Inside a vacuum interrupter, metal vapour from the arc must not coat the ceramic wall, or the wall starts to conduct. Design the screen that catches it. Heights count from the upper face of a copper ring brazed between two ceramic tubes, each 72 bore and 80 long. The ring reaches 5 down from that face, has a 68 bore, and is where the screen is brazed on. The contacts are 56 across; the arc burns between -5 and +6. Live cups, 68 across, begin at +70 and -72, and at least 20 of vacuum must stay between them and the screen. The moving stem carries a smaller live cup, 58 across with its upper edge rounded to 4, which reaches from -33.5 down to -50.5 with the contacts closed and sits 11 lower with them open. The screen floats electrically between the contacts, up to 75 kV. It has to stay in place by itself in the brazing furnace and give off no gas afterwards. 3,600 a year.

A plain tube round the arc does the job, 90 long and centred on the ring's face. It shades about 45 mm of ceramic on each side and still leaves 25 mm to the end cups. With a 65 bore it stands 4.5 mm clear of the contacts. The moving stem's cup reaches 11.5 mm into the lower end, 3.5 mm from the bore, while the contacts are closed and no voltage lies across them; open, it has dropped to about 4.5 mm from the rim.

The lower half is turned to 67.9, which slips into the ring's 68 bore. The upper half stays at 69.5, so a shoulder 0.8 wide rests on the ring and holds the height during brazing without a jig. Outside, 1.25 mm is left to the ceramic above and about 2 mm below.

304L stands the furnace and gives off little gas. I turn it from drawn tube and leave the bore as it comes, so only the outside and the ends are cut. Sharp rims would concentrate the field, so the edges are rounded, 1 mm at the top and 0.6 at the thinner lower end.

The model, in build123d:

```python
"""Vapour shield. Its shoulder, at z = 0, hangs on the shield ring; both rims are rounded for the field."""

from build123d import *

SHIELD_D = 68
SHIELD_H = 90


def outline(points):
    """A polygon; a third number rounds that corner."""
    spots = [p if isinstance(p, Vector) else Vector(p[0], p[1]) for p in points]
    turning = sum(a.cross(b).Z for a, b in zip(spots, spots[1:] + spots[:1]))
    with BuildSketch() as sketch:
        Polygon(*(spots if turning > 0 else spots[::-1]), align=None)
        for point, spot in zip(points, spots):
            if not isinstance(point, Vector) and len(point) == 3:
                fillet(sketch.vertices().sort_by_distance(spot)[0], point[2])
    return sketch.sketch


inner, seat, outer, half = SHIELD_D / 2 - 1.5, SHIELD_D / 2 - 0.05, SHIELD_D / 2 + 0.75, SHIELD_H / 2
with BuildPart() as shield:
    revolve(Plane.XZ * outline([(inner, -half, 0.6), (seat, -half, 0.6), (seat, 0), (outer, 0), (outer, half, 1), (inner, half, 1)]), Axis.Z)

result = shield.part
```
